Two hand grips go on every bolt cutter, one on each handle, and I want the same part to serve both: 100,000 a year.

The handle ends in a plain steel tube, painted, 20 mm in diameter and cut square. Measured from the cut end, it is round for the last 155 mm. The grip should cover at least the last 90 mm and close over the end, whose rim is sharp.

Users wear gloves and push with up to 750 N, square to the tube, with the fingers on the side that faces the other handle. They also pull the handles apart, so the grip must neither slide off nor turn, and the hand should not slip toward the jaws. Rain, mud, oil and frost are normal. There is no budget for glue or a clamp. With the handles shut, the tube centres are at least 100 mm apart at the grips, and 60 mm must stay clear for knuckles.

A soft TPE moulding can hold by its own stretch. The bore is 18.8 mm for the 20 mm tube, so the grip is squeezed on with no glue. It is 94 mm deep and ends in a shoulder that meets the cut rim.

Beyond the tube the closed tip is cored with a tapering hollow, which keeps thick lumps out of the moulding. The mould parts through the finger scallops, and a long side core forms the bore.

The grip is about 123 mm long and mostly 25 to 28 mm across. A slanted collar at the jaw end swells to about 32 mm to stop the hand. The scallops lie on the inner side, their crests 23 to 28 mm apart.

Nine slanted ridges, 1 mm proud, cross each face for wet gloves. They slant the same way on both faces, so the grip can be turned over and fits either handle.

The model, in CadQuery:

```python
"""Grip. X runs along the tube's axis toward the closed tip, from 94 mm short of the cut end; -Y faces the other handle.

TUBE_L and GRIP_AT are measured from the tube's jaw end.
"""

import math
import cadquery as cq

TUBE_L = 375
TUBE_D = 20
GRIP_AT = 281
GRIP_SQUEEZE = 1.2  # the bore is this much under the tube
GRIP_ROWS = [(-3, 11, 2, -11, 11), (4, 14.5, 8.5, -13.5, 13.5), (10.5, 16.5, 15.5, -15, 15), (17, 13.5, 22, -13, 13),
             (25, 13, 29, -12, 12), (34, 13, 36, -12, 12), (43, 13.5, 43, -13.5, 12.5), (51, 13.5, 51, -12.5, 12.5),
             (58, 14, 58, -12.5, 12.5), (66, 14, 66, -14, 12.5), (74, 14.5, 74, -12.5, 12.5), (82, 15, 82, -13, 12.5),
             (90, 15, 90, -15, 12.5), (96, 14.5, 99, -13.5, 12), (100.5, 14.5, 108, -12.5, 11.5), (104, 13.5, 115, -13, 9.5),
             (107, 11.5, 119, -11, 7), (111, 8.5, 120.5, -6, 3.5)]
RIDGE_X, RIDGE_PITCH, RIDGES, RIDGE_ANGLE = 47, 6, 9, 45
RIDGE_L, RIDGE_R, RIDGE_H, RIDGE_SINK = 28, 2, 1, 0.5  # round beads, whose ends sink into the grip's sides
CORE_D, CORE_L, CORE_TIP_Y, CORE_TIP_D = 16.5, 21, -4.5, 6  # cores the tip beyond the tube
FAR = 100  # reach of cuts that run out of a piece


def smooth(rows, steps=3):
    """More rows between the given ones, on a Catmull-Rom curve through them."""
    rows = [rows[0], *rows, rows[-1]]
    return [[b + t * (c - a + t * (2 * a - 5 * b + 4 * c - d + t * (3 * (b - c) + d - a))) / 2 for a, b, c, d in zip(*rows[k:k + 4])]
            for k in range(len(rows) - 3) for t in (i / steps for i in range(steps))] + [rows[-1]]


def ridge(body, x, face):
    """A bead that crosses the body's upper (1) or lower (-1) face at x."""
    angle = math.radians(face * RIDGE_ANGLE)
    path = []
    for along, proud in ((-RIDGE_L / 2, -RIDGE_SINK), (0, RIDGE_H), (RIDGE_L / 2, -RIDGE_SINK)):
        middle = cq.Vector(x + along * math.cos(angle), along * math.sin(angle), 0)
        line = cq.Edge.makeLine(middle, middle + cq.Vector(0, 0, face * FAR))
        top = max(line.intersect(body).Vertices(), key=lambda v: face * v.Z)
        skin = min(body.Faces(), key=lambda f: f.distance(top))
        point = top.Center()
        path.append(point + skin.normalAt(point) * (proud - RIDGE_R))
    arc = cq.Edge.makeThreePointArc(*path)
    return cq.Workplane(cq.Plane(path[0], normal=arc.tangentAt(0))).circle(RIDGE_R).sweep(arc).val()


def grip_body():
    """The grip without its bore. The ridges slant the same way on both faces, so either hand takes the same grip."""
    sections = []
    for x0, y0, x1, y1, half in smooth(GRIP_ROWS):
        across = cq.Vector(x0 - x1, y0 - y1, 0)
        plane = cq.Plane(((x0 + x1) / 2, (y0 + y1) / 2, 0), across, across.cross(cq.Vector(0, 0, 1)))
        sections.append(cq.Workplane(plane).ellipse(across.Length / 2, half).val())
    body = cq.Solid.makeLoft(sections)
    ridges = [ridge(body, RIDGE_X + k * RIDGE_PITCH, face) for k in range(RIDGES) for face in (1, -1)]
    return cq.Workplane(obj=body.fuse(*ridges)).clean()


def grip_core(stem=10):
    """The bore, a shoulder for the tube's end, and the hollow of the tip."""
    floor = cq.Workplane("YZ", origin=(TUBE_L - GRIP_AT, 0, 0))
    tip = (
        floor.circle(CORE_D / 2)
        .workplane(offset=CORE_L)
        .center(CORE_TIP_Y, 0)
        .circle(CORE_TIP_D / 2)
        .loft()
    )
    bore = (
        cq.Workplane("YZ", origin=(TUBE_L - GRIP_AT, 0, 0))
        .circle((TUBE_D - GRIP_SQUEEZE) / 2)
        .extrude(GRIP_AT - TUBE_L - stem)
    )
    return tip.union(bore)


result = grip_body().cut(grip_core())
```
